- Shaft of a direct-drive motor in a camera gimbal. It carries the next link at its front end, and cables pass through it.
- Datum: the rear face of the rear bearing, against which the shaft rests. Bearings are 12 × 21 × 5 mm, their front faces 5 and 25 mm ahead.
- A slit clamp of 12 mm bore grips it from 27 mm ahead, or 29 mm on one of the two, to 42 mm ahead. One M3 clamp screw crosses 37.5 mm ahead, its centre 6.55 mm off the axis. A slack clamp must neither turn nor drop off.
- Behind: a magnet rotor of 26 mm bore from 3 to 21 mm, and a ring magnet, 20 mm outside, from 17 to 21 mm.
- One of the two also takes in a slip ring 12.5 mm across, as far as 7.6 mm behind the datum.
- Eight thin wires in a bush need an 8 mm bore.
- Load: 0.6 N m of torque and 8.3 N m of bending at the front bearing.
- 400 a year.

Bearing and cable leave only a 2 mm wall: 11.97 mm outside, 8 mm inside. Its section modulus is 135 mm³, so 8.3 N m gives 61 MPa. That is safe in 7075-T6, which also holds its edge at the thin notch. The shaft is turned from a sawn slug.

The journal is 0.03 mm under size, to slide into the bearings and be bonded. Behind it a 14.5 mm land touches only the bearing's inner ring. A flange stops the rotor, which sits on a 25.96 mm drum. The drum is bored to 16 mm, which leaves the slip ring free, and a recess 1 mm deep centres the ring magnet at its end.

Near the front a notch 3.5 mm wide is milled to 5 mm from the axis. The clamp's screw lies in it and keys the link both ways. That leaves 1 mm of wall, inside the clamp, where the link supports it.

The model, in CadQuery:

```python
"""Long shaft: z runs backward, and the datum, the rear bearing's rear face, lies at z = 4."""

import cadquery as cq

POD_FLOOR = 4
LONG_STACK = 14
STACK_Z = 9
ROTOR_BORE = 26
BEARING_BORE = 12
BEARING_LAND = 14.5
JOURNAL = BEARING_BORE - 0.03
SHAFT_BORE = 8
LONG_SHAFT_END = -38
COTTER_Z, COTTER_W, COTTER_FLOOR = -33.5, 3.5, 5  # one pinch screw of the link lies in this notch, and keys the shaft along and about its axis
MAGNET_D = 20
MAGNET_SEAT = 1


def lathe(profile):
    """The half section of a round piece, from (radius, z) corners."""
    return cq.Workplane("XZ").polyline(profile).close()


def shaft_top(stack):
    return STACK_Z + stack - 1


def shaft(stack, end):
    r, drum, top, pocket = JOURNAL / 2, ROTOR_BORE / 2 - 0.02, shaft_top(stack), MAGNET_D / 2 + 0.03
    outside = [(r - 0.5, end), (r, end + 0.5), (r, POD_FLOOR), (BEARING_LAND / 2, POD_FLOOR), (BEARING_LAND / 2, POD_FLOOR + 1), (drum + 1.5, POD_FLOOR + 1),
               (drum + 1.5, STACK_Z - 2), (drum, STACK_Z - 2), (drum, top - 0.5), (drum - 0.5, top)]
    inside = [(pocket + 0.3, top), (pocket, top - 0.3), (pocket, top - MAGNET_SEAT), (8, top - MAGNET_SEAT), (8, STACK_Z), (SHAFT_BORE / 2, STACK_Z - 2), (SHAFT_BORE / 2, end)]
    return lathe(outside + inside).revolve(360, (0, 0, 0), (0, 1, 0))


notch = cq.Workplane("XY").box(2, BEARING_BORE, COTTER_W).translate((COTTER_FLOOR + 1, 0, COTTER_Z))

result = shaft(LONG_STACK, LONG_SHAFT_END).cut(notch)
```
